- Holds one finger's linear actuator in a prosthetic hand and carries the finger's hinge.
- Datum: hinge axis; y to the hand's back, z to the fingertip.
- Actuator: 15 mm wide, y -12 to 9.5, front face z -19, rod at y -6.5, M3 thread at y 1.5. It enters from the rear with pin, links and shoes fitted.
- The rod's cross pin travels from z 1.2 to -14.3. Two shoes on it, 9 × 2.8 × 0.8 mm, start 3.45 mm either side of centre and together take 88 N along y.
- Two drag links, 0.8 mm thick and 11.5 mm between holes, start 2.6 mm either side of centre. Their 4.4 mm wide eyes sit on the cross pin, and their 5.6 mm wide eyes on a pin in the finger, at y -4.5, z 12.5 when it is straight.
- Finger: 4.5 mm pin, ears 12.1 mm apart, 90° of bend. Its hood, at z 1.2, stops it when straight.
- Tendon bar: 3 mm square, at y 3.5, z 4.3, sliding 1 mm each way, 55° from y toward -z. An M2 × 12 screw on a 5 mm washer draws it that way.
- Cradle: 18.4 mm wide, y -13.7 to 12.2, z -27.7 to -17.3, with two 45° flats on the palm's side. Ahead of that it narrows to 12 mm, and the housing's step bears on the shoulder. A rubber foot, 6 mm wide and 1.5 mm high, presses from the back.
- 800 a year.

A socket, a hinge and a slideway have to hold their places to each other, so I make them one piece. Printed PA12 gives the closed socket and the inner channel without cores. Its surface is too rough to run on, so the hinge bore is reamed and both rails are broached in one stroke from the rear. The rails run straight through, which also lets the actuator come out with its pin and shoes on.

The cheeks end at 5.8 mm from the centre, 0.25 mm inside the finger's ears. Outside each rail that leaves a 1.5 mm web. A shoe brings 44 N onto a flat about 0.4 by 9 mm, or 12 MPa. A 1.4 mm floor ties the two rails together at the rear. It ends at z -14, which clears the links by 0.4 mm at 90° of bend. With its front edge at z -13 it would stand 0.14 mm in their way, and the finger would stop at about 89°.

Rounded corners of 7 mm radius rest on the cradle's flats, which centres the housing without a tight fit. The rubber foot sits in a recess 1 mm deep, so it stands 0.5 mm proud and is squeezed by 0.3 mm.

The model, in FreeCAD:

```python
"""Knuckle housing."""

import math
import FreeCAD as App
import Part
from FreeCAD import Vector

RUN = 0.25  # between printed faces that move
SEAT = 0.2  # the tendon bar's play across its slot
HOOD_Z = 1.2
CASE_WIDE = 15
CASE_NARROW = 11.6
CASE_PALM = -5.5
CASE_STEP = 3.5
CASE_BACK = 16
NOSE_D = 6.6
ROD_EYE = 2.5
MOUNT_Y = 8
MOUNT_WALL = 3
MOUNT_SEAT = 4
ROD_Y, CASE_Z = -6.5, -19
SOCKET_Z = -27.5
STEP_Z = -17.5
SOCKET_WALL = 1.5
SOCKET_R = 7
CHEEK_IN, CHEEK_OUT, CHEEK_R, ROOF_R, SHOULDER_Z = 3.6, 5.8, 9.5, 8.5, HOOD_Z - 0.05
CHEEK_PALM = [(-9.7, -9), (-11.3, -10.8)]  # the cheeks deepen toward the socket, where the rails bear most
HOUSING_BACK, HOUSING_PALM, HOUSING_HALF = 12, ROD_Y + CASE_PALM - SOCKET_WALL, CASE_WIDE / 2 + SOCKET_WALL
CRANK = (-4.5, 12.5)
LINK_X = 2.6
LINK_PIN_HOLE = 3.2
SHOE_HIGH = 2.8
SHOE_THICK = 0.8
SHOE_R = 0.2
SHOE_X = 3.45
RAIL_PLAY = 0.04
TIE_Z, TIE_THICK = -14, 1.4  # behind the links' sweep a floor ties the two rails together
RAIL_X, RAIL_HIGH, RAIL_R = SHOE_X + SHOE_THICK + RAIL_PLAY, SHOE_HIGH + 2 * RAIL_PLAY, SHOE_R + RAIL_PLAY
BUFFER_D = 6
BUFFER_SUNK = 1
BUFFER_Z = -22.5
TENSIONER_AT = (3.5, 4.3)
TENSIONER_ANGLE = -55
TENSIONER_BAR = 3
TENSIONER_TRAVEL = 1
TENSIONER_SEAT = 10
WASHER = (2.2, 5, 0.3)
KNUCKLE_PIN = (4.5, 16.5, 3, 0.5, 6.72, 2)


def turned(point, angle):
    """A pair (y, z) after turning by that angle about (0, 0)."""
    c, s = math.cos(math.radians(angle)), math.sin(math.radians(angle))
    return point[0] * c - point[1] * s, point[0] * s + point[1] * c


def block(x0, x1, y0, y1, z0, z1):
    return Part.makeBox(x1 - x0, y1 - y0, z1 - z0, Vector(x0, y0, z0))


def upright(shape):
    """The straight edges of a block that run along z."""
    return [e for e in shape.Edges if abs(e.tangentAt(e.FirstParameter).z) > 0.9]


def rounded_block(x0, x1, y0, y1, z0, z1, radius):
    """A block with its upright edges rounded."""
    solid = block(x0, x1, y0, y1, z0, z1)
    return solid.makeFillet(radius, upright(solid))


def disc_across(radius, half):
    """A cylinder about the x axis, that far to each side."""
    return Part.makeCylinder(radius, 2 * half, Vector(-half, 0, 0), Vector(1, 0, 0))


def bar_across(long, high, half, at, angle):
    """A bar along x, its section centred on (y, z) and turned by that angle."""
    bar = block(-half, half, -long / 2, long / 2, -high / 2, high / 2)
    bar.rotate(Vector(0, 0, 0), Vector(1, 0, 0), angle)
    bar.translate(Vector(0, *at))
    return bar


def mount_bore(reach):
    """In an actuator's frame: the holes of its nose and of its screw, and the room for that screw's head and key."""
    return [
        Part.makeCylinder(1.7, MOUNT_SEAT + 1, Vector(0, MOUNT_Y, -1)),
        Part.makeCylinder(3, reach - MOUNT_SEAT, Vector(0, MOUNT_Y, MOUNT_SEAT)),
        Part.makeCylinder(NOSE_D / 2 + 0.1, MOUNT_WALL),
    ]


def polar(radius, angle, about=(0, 0)):
    x, y = turned((radius, 0), angle)
    return about[0] + x, about[1] + y


# socket for the actuator; its step bears on the cradle
housing = block(-HOUSING_HALF, HOUSING_HALF, HOUSING_PALM, HOUSING_BACK, SOCKET_Z, STEP_Z)
housing = housing.makeFillet(SOCKET_R, [e for e in upright(housing) if e.CenterOfMass.y < HOUSING_PALM + 0.01])
housing = housing.makeFillet(2.8, [e for e in upright(housing) if e.CenterOfMass.y > HOUSING_BACK - 0.01])
housing = housing.makeChamfer(1, [e for e in housing.Edges if e.CenterOfMass.z > STEP_Z - 0.01])

# nose; the straight finger's hood stops on its shoulder
shoulder_y = math.sqrt(CHEEK_R**2 - SHOULDER_Z**2)
outline = [
    (-CHEEK_R, 0),
    *CHEEK_PALM,
    (CHEEK_PALM[-1][0], STEP_Z - 1.2),
    (HOUSING_BACK, STEP_Z - 1.2),
    (HOUSING_BACK, SHOULDER_Z),
    (shoulder_y, SHOULDER_Z),
]
points = [Vector(-CHEEK_OUT, y, z) for y, z in outline]
arc = Part.Arc(points[-1], Vector(-CHEEK_OUT, 0, CHEEK_R), points[0]).toShape()
nose = Part.Face(Part.Wire(Part.makePolygon(points).Edges + [arc])).extrude(Vector(2 * CHEEK_OUT, 0, 0))
nose = nose.makeFillet(0.5, [e for e in nose.Edges if abs(e.CenterOfMass.x) > CHEEK_OUT - 0.1 and e.CenterOfMass.z > STEP_Z - 1])
housing = housing.fuse(nose).removeSplitter()

# channel between the cheeks, under a roof on the back; the seats of the actuator's and the tensioner's screws stand in it
seat, nose_top = CASE_Z + MOUNT_SEAT, ROD_Y + NOSE_D / 2 + 0.3
outline = [(-14, STEP_Z), (nose_top, STEP_Z), (nose_top, seat), (4.8, seat), (7, -2), (0, 0), turned((14, 0), 50), (-14, 14)]
points = [Vector(-CHEEK_IN, y, z) for y, z in outline]
channel = Part.Face(Part.makePolygon(points + points[:1])).extrude(Vector(2 * CHEEK_IN, 0, 0))
channel = channel.fuse(disc_across(ROOF_R, CHEEK_IN)).removeSplitter()
screw_seat = polar(TENSIONER_SEAT - 1.5, TENSIONER_ANGLE, TENSIONER_AT)
channel = channel.cut(bar_across(7, 6, CHEEK_IN + 1, screw_seat, TENSIONER_ANGLE))
housing = housing.cut(channel)

# the actuator's outline across its rod, with 0.1 of room
grown = 0.1
wide, narrow = CASE_WIDE / 2 + grown, CASE_NARROW / 2 + grown
case_palm = ROD_Y + CASE_PALM - grown
housing = housing.cut(rounded_block(-wide, wide, ROD_Y + CASE_STEP - grown, ROD_Y + CASE_BACK + grown, SOCKET_Z, CASE_Z, 1))
housing = housing.cut(rounded_block(-narrow, narrow, case_palm, case_palm + 15, SOCKET_Z, CASE_Z, 3))
for bore in mount_bore(-CASE_Z):
    housing = housing.cut(bore.translated(Vector(0, ROD_Y, CASE_Z)))

# broached rails of the slide shoes, and slots for the drag links: the actuator goes in and comes out with its pin, links and shoes on it
housing = housing.cut(rounded_block(-RAIL_X, RAIL_X, ROD_Y - RAIL_HIGH / 2, ROD_Y + RAIL_HIGH / 2, CASE_Z, CHEEK_R, RAIL_R))
slot = block(LINK_X - 0.7, CHEEK_IN, ROD_Y - ROD_EYE - RUN, CRANK[0] + LINK_PIN_HOLE / 2 + 1.5, CASE_Z, seat)
housing = housing.cut(slot).cut(slot.mirror(Vector(0, 0, 0), Vector(1, 0, 0)))
tie = block(-CHEEK_IN, CHEEK_IN, CHEEK_PALM[-1][0], CHEEK_PALM[-1][0] + TIE_THICK, STEP_Z, TIE_Z)
housing = housing.fuse(tie).removeSplitter()

# bore of the knuckle pin, and the tensioner's slot, which the finger's ears shut
housing = housing.cut(disc_across(KNUCKLE_PIN[0] / 2, CHEEK_OUT))
housing = housing.cut(bar_across(TENSIONER_BAR + 2 * TENSIONER_TRAVEL, TENSIONER_BAR + SEAT, CHEEK_OUT, TENSIONER_AT, TENSIONER_ANGLE))
way = Vector(0, *polar(1, TENSIONER_ANGLE))  # to the head of the tensioner's screw
shank_end = Vector(0, *polar(TENSIONER_SEAT - 6, TENSIONER_ANGLE, TENSIONER_AT))
washer_seat = Vector(0, *polar(TENSIONER_SEAT - WASHER[2], TENSIONER_ANGLE, TENSIONER_AT))
housing = housing.cut(Part.makeCylinder(1.1, 6 - WASHER[2], shank_end, way))
housing = housing.cut(Part.makeCylinder(WASHER[1] / 2 + 0.2, 10 + WASHER[2], washer_seat, way))

# recess of the buffer
housing = housing.cut(Part.makeCylinder(BUFFER_D / 2 + 0.4, BUFFER_SUNK, Vector(0, HOUSING_BACK - BUFFER_SUNK, BUFFER_Z), Vector(0, 1, 0)))

result = housing.removeSplitter()
Part.show(result)
```
